3,000 small brushless motors a year need a pinion on their shaft. The 2 mm shaft steps down to a tip 1.2 mm across and 1.8 mm long, with a flat 0.1 mm deep. Take the step as datum. The pinion drives a 56-tooth wheel (module 0.3, 20 degree, shift -0.4, teeth thinned by 0.04 mm for backlash) at 9.75 mm centres, in a ratio of 56:9. The wheel is 1 mm thick and lies 0.5 to 1.5 mm above the step; its end play lets it rise by up to 0.2 mm. The pocket round the pinion is 4.2 mm across and ends 2.4 mm above the step. The motor stalls at 14 mN m and runs free at 37,800 rpm, in grease.

Nine teeth of module 0.3 with a shift of +0.4 give a root of 2.19 mm. Round the shaft's tip that leaves a rim of under 0.5 mm, too thin to be pressed on. The hole is therefore a slip fit, 1.23 mm across with a flat. The flat takes the torque and retaining compound holds the pinion.

It is as long as the tip, 1.8 mm, so it covers the wheel with 0.5 mm to spare below and 0.3 mm above, or 0.1 mm above when the wheel has risen, and stays 0.6 mm below the pocket's end. At 3.54 mm across it clears the pocket by 0.33 mm.

The teeth carry only 14 / 1.35 = 10 N. Tempered 42CrMo4 is strong enough, and a hard case would leave little tough core in so thin a rim. The blank is turned, broached and then hobbed. A 0.3 mm lead-in in the lower end helps it on to the shaft.

The model, in OpenSCAD:

```openscad
// Motor pinion. Its rim is too thin to be pressed: it slips on to the shaft's shoulder, and the flat drives it.

$fn = 96;
eps = 0.01;

LEAD_IN = 0.3;
MODULE = 0.3;
TEETH = 9;
SHIFT = 0.4;
PRESSURE_ANGLE = 20;
MOTOR_FACE = 1.8;
BOND_PLAY = 0.03;  // for retaining compound, good to 180 C
MOTOR_TIP_D = 1.2;
MOTOR_FLAT = 0.1;

tip_d = MODULE * (TEETH + 2 + 2 * SHIFT);
pitch_r = MODULE * TEETH / 2;
base_r = pitch_r * cos(PRESSURE_ANGLE);
tip_r = tip_d / 2;
root_r = pitch_r - MODULE * (1.25 - SHIFT);
thickness = MODULE * (PI / 2 + 2 * SHIFT * tan(PRESSURE_ANGLE));
pitch = 360 / TEETH;
pilot_r = MOTOR_TIP_D / 2 - MOTOR_FLAT;

// Angles in degrees
function involute(a) = tan(a) * 180 / PI - a;
function half(r) = thickness / (2 * pitch_r) * 180 / PI
    + involute(PRESSURE_ANGLE) - involute(acos(min(base_r / r, 1)));
function polar(r, a) = [r * cos(a), r * sin(a)];

// Involute teeth with one tooth on +x
module tooth_outline(steps = 12, root_steps = 6) {
    radii = [for (k = [0:steps]) base_r + (tip_r - base_r) * pow(k / steps, 1.5)];
    root_half = half(base_r);
    polygon([
        for (tooth = [0:TEETH - 1])
            let (a = tooth * pitch)
            each [
                polar(root_r, a - root_half),
                for (k = [0:steps]) polar(radii[k], a - half(radii[k])),
                polar(tip_r, a),
                for (k = [steps:-1:0]) polar(radii[k], a + half(radii[k])),
                for (k = [0:root_steps - 1])
                    polar(root_r, a + root_half + (pitch - 2 * root_half) * k / root_steps)
            ]
    ]);
}

// The end of the motor's shaft, with its flat
module motor_tip_outline(play = 0) {
    difference() {
        circle(d = MOTOR_TIP_D + play);
        translate([(MOTOR_TIP_D + play) / 2 - MOTOR_FLAT, -MOTOR_TIP_D / 2])
            square(MOTOR_TIP_D);
    }
}

difference() {
    linear_extrude(MOTOR_FACE) tooth_outline();
    translate([0, 0, -eps])
        linear_extrude(MOTOR_FACE + 2 * eps) motor_tip_outline(BOND_PLAY);
    translate([0, 0, -eps])
        cylinder(r1 = pilot_r + LEAD_IN + eps, r2 = pilot_r, h = LEAD_IN + eps);
}
```
